Design the pin that holds a spray gun down on its manifold. It hangs from the gun's stainless head and is caught by a hollow, hardened cam. Depths are measured down from the joint face.

Head: M6 × 1 hole, 9.5 mm of thread. Manifold: 9 mm clearance hole. Cam: its outside begins at 1.5 mm. Inside is a race of 3.5 mm radius, whose centre is at 6.2 mm when locked; the slot that passes the pin is 4.4 mm wide, the entry 8 mm. Nothing may reach below 11 mm.

The cam slides round the pin as it pulls. Normal pull is 375 N, and up to 850 N if someone leans on the lever, with 320 N sideways at the race's centre. The race is greased. Wear should fall on this part, which can be replaced from below, and not on the cam. Yearly need: 1,500.

The race calls for a ball, 7 mm in diameter, centred 6.2 mm down. It passes the 8 mm entry, and its 4 mm neck has 0.2 mm each side in the slot.

The neck is the weakest section: 850 N / 12.6 mm² = 68 MPa of pull. The side load bends it with 320 × 4.4 / 6.28 = 224 MPa. A 0.5 mm radius joins it to the collar.

The collar is 8.8 mm across and 1.3 mm high. It seats on the head, so the ball's depth doesn't depend on the thread, and clears the cam by 0.2 mm. Above it are 8 mm of M6 shank, with a relief next to the collar.

I turn it from 420 stainless bar bought already tempered. That is strong enough, needs no hardening afterwards, and is softer than the cam, so the pin wears first. The nose narrows to 5 mm at 8.9 mm down and has a 1.5 mm slot for a screwdriver.

The model, in OpenSCAD:

```openscad
// Locking pin, lying along X: x = 0 is the joint face and +X points down.

$fn = 96;

BALL_D = 7;
BALL_DROP = 6.2;
PIN_NECK = 4;
PIN_COLLAR = 9;
PIN_THREAD = [6, 1];
PIN_IN = 8;
BALL_TOP = BALL_DROP - sqrt(pow(BALL_D, 2) - pow(PIN_NECK, 2)) / 2;
PIN_COLLAR_H = 1.3;
PIN_ROOT = 0.5;

// the neck's root at the collar, as [x, diameter]
PIN_FILLET = [for (a = [180:7.5:270])
    [PIN_COLLAR_H + PIN_ROOT * (1 + cos(a)), PIN_NECK + 2 * PIN_ROOT * (1 + sin(a))]];

// [x, diameter]
PIN_SHANK = concat(
    [[-PIN_IN, 4.6], [0.7 - PIN_IN, PIN_THREAD[0]], [-2, PIN_THREAD[0]], [-2, 4.7], [0, 4.7],
     [0, PIN_COLLAR - 0.2], [PIN_COLLAR_H - 0.3, PIN_COLLAR - 0.2], [PIN_COLLAR_H, PIN_COLLAR - 0.8]],
    PIN_FILLET,
    [[BALL_TOP, PIN_NECK]]
);
PIN_NOSE = [[BALL_DROP, BALL_D], [BALL_DROP + 2.7, 5]];
PIN_SLOT_W = 1.5;
PIN_SLOT_DEPTH = 1.2;

// upper half of the ball, between the neck and its widest point
BALL_STEPS = 16;
BALL_START = 180 - asin(PIN_NECK / BALL_D);
BALL_ARC = [for (i = [1:BALL_STEPS - 1])
    let (a = BALL_START + (90 - BALL_START) * i / BALL_STEPS)
    [BALL_DROP + BALL_D / 2 * cos(a), BALL_D * sin(a)]];

module pin() {
    profile = concat(
        [[PIN_NOSE[1][0], 0], [-PIN_IN, 0]],
        PIN_SHANK,
        BALL_ARC,
        PIN_NOSE
    );
    rotate([0, 90, 0])
        rotate_extrude()
            polygon([for (p = profile) [p[1] / 2, p[0]]]);
}

module slot() {
    translate([PIN_NOSE[1][0], 0, 0])
        cube([2 * PIN_SLOT_DEPTH, PIN_SLOT_W, BALL_D], center = true);
}

difference() {
    pin();
    slot();
}
```
